- Rocks a toy robot's arm from the motion of its leg, once a second. The same piece serves both sides: 200,000 a year.
- Datum: the shoulder axis; z runs outward from the robot's middle.
- Leg: a ring 10.2 mm across, at z = 27.0 to 29.6, circles with 5 mm radius about a point 19.3 mm below the axis.
- Torso: a split bore of 11.3 mm, from z = 33.5 to 37.1.
- Shoulder cap: an 11.25 mm bore, from z = 37.4 to 39.
- Arm: a wall with a 7.5 mm hole, from z = 39.2 to 43.2. A coil spring, 7.4 mm inside, presses it inward with 20 N; the spring ends at z = 47.8 under a 2.3 x 8 mm tapping screw with a 9 mm washer head.
- The arm must slip when forced, at about 43 mN m.
- A child may pull the arm outward with 70 N.

The ring moves in a circle but the arm should only rock, so the lever ends in a fork. Its slot is 10.4 mm wide and runs from 8.7 to 26.5 mm below the axis. The ring's centre travels from 14.3 to 24.3 mm, so it stays inside. The arm rocks asin(5/19.3) = 15 degrees each way.

Acetal slides well on the ring and in the torso, and one moulding joins fork and hub. The fork is symmetrical, so it fits either side.

The 11 mm journal steps down to a 7.2 mm neck at z = 39.2. The spring presses the arm against that step. Friction there, 4.5 mm from the axis, and at the spring's end, 4.1 mm from it, lets the arm slip: with a coefficient of about 0.25, at 0.25 x 20 x (4.5 + 4.1) = 43 mN m.

A flange inside the torso holds the 70 N pull: on a ring of 37 mm² that is 1.9 MPa. At slip the fork carries at most 43/14.3 = 3 N, so prongs 2.4 mm wide and 2.1 mm thick are enough. The hub is cored from inside to keep the walls of its flange and journal near 1.8 mm; the neck has 2.7 mm round the screw's hole.

The part in CadQuery (millimetres):

```python
"""Shoulder lever. The fork that the leg link rocks, on a hub that turns between the torso shells; z runs outward along the shoulder axis."""

from math import radians, tan
import cadquery as cq

CORE_DRAFT = 0.6
SCREW_LENGTH = 8
PILOT_D = 1.8
COARSE = (0.8, 25, 0.08)
MESH_PLAY = 0.05
DRIVE_TEETH = 8
OUTPUT_TEETH = 24
OUTPUT_GAP = COARSE[0] * (DRIVE_TEETH + OUTPUT_TEETH) / 2 + MESH_PLAY
LOWER_CRANK = (0, 98.5)
CLUTCH = (0, LOWER_CRANK[1] + OUTPUT_GAP)
UPPER_CRANK = (0, CLUTCH[1] + OUTPUT_GAP)
THROW = 5
SHOULDER_Z = 143.5
JOURNAL_D = 11
HUB_X = 33.4
NECK_X, HUB_NECK_D, HUB_END_X, LEVER_X, LEVER_THICK, LEVER_LENGTH = 39.2, 7.2, 43.2, 27.3, 2.1, 26.5
HUB_SPRING = dict(wire=0.8, outer=9, active_coils=2, free_length=10, fitted_length=4.6)  # 20 N: the arm slips on its hub at 43 mN m
HUB_TIP_X = HUB_END_X + HUB_SPRING["fitted_length"]
LINK_BOSS_D = 10.2


def spun(profile):
    """A profile (radius, height) revolved about z."""
    return cq.Workplane("XZ").polyline(profile).close().revolve(360, (0, 0), (0, 1))


slot, prong = LINK_BOSS_D / 2 + 0.1, 2.4
near = SHOULDER_Z - UPPER_CRANK[1] - THROW - slot - 0.4
slot_r, tip_r = slot - 0.1, 1
side, shoulder = slot + prong, JOURNAL_D / 2 + 1
r, neck, end = JOURNAL_D / 2, HUB_NECK_D / 2, HUB_TIP_X

fork = (
    cq.Workplane("XY", origin=(0, 0, LEVER_X))
    .moveTo(-slot + slot_r, -near)
    .lineTo(slot - slot_r, -near)
    .tangentArcPoint((slot, -near - slot_r), relative=False)
    .lineTo(slot, -LEVER_LENGTH + 0.5)
    .lineTo(slot + 0.5, -LEVER_LENGTH)
    .lineTo(side - tip_r, -LEVER_LENGTH)
    .tangentArcPoint((side, -LEVER_LENGTH + tip_r), relative=False)
    .lineTo(side, -near)
    .lineTo(shoulder, 0)
    .lineTo(-shoulder, 0)
    .lineTo(-side, -near)
    .lineTo(-side, -LEVER_LENGTH + tip_r)
    .tangentArcPoint((-side + tip_r, -LEVER_LENGTH), relative=False)
    .lineTo(-slot - 0.5, -LEVER_LENGTH)
    .lineTo(-slot, -LEVER_LENGTH + 0.5)
    .lineTo(-slot, -near - slot_r)
    .tangentArcPoint((-slot + slot_r, -near), relative=False)
    .close()
    .extrude(LEVER_THICK, taper=1)
)

hub = spun([
    (0, LEVER_X), (r + 1.6, LEVER_X), (r + 1.5, HUB_X - 0.5), (r + 1.1, HUB_X - 0.1),
    (r + 0.03, HUB_X - 0.1), (r - 0.03, NECK_X - 0.3), (r - 0.3, NECK_X),
    (neck + 0.04, NECK_X), (neck - 0.04, end - 0.3), (neck - 0.3, end), (0, end),
])

bore = spun([
    (0, LEVER_X), (r - 0.2, LEVER_X), (r - 0.3, HUB_X - 2.4),
    (r - 1.8, HUB_X - 1.6), (r - 1.9, NECK_X - 1.8), (0, NECK_X - 1.8),
])

pilot_r, pilot_depth, lead = (PILOT_D + 0.04) / 2, SCREW_LENGTH + 0.8, 0.2
pilot = spun([
    (0, end), (pilot_r + lead, end), (pilot_r, end - lead),
    (pilot_r - pilot_depth * tan(radians(CORE_DRAFT)), end - pilot_depth), (0, end - pilot_depth),
])

result = fork.union(hub).cut(bore).cut(pilot)
```
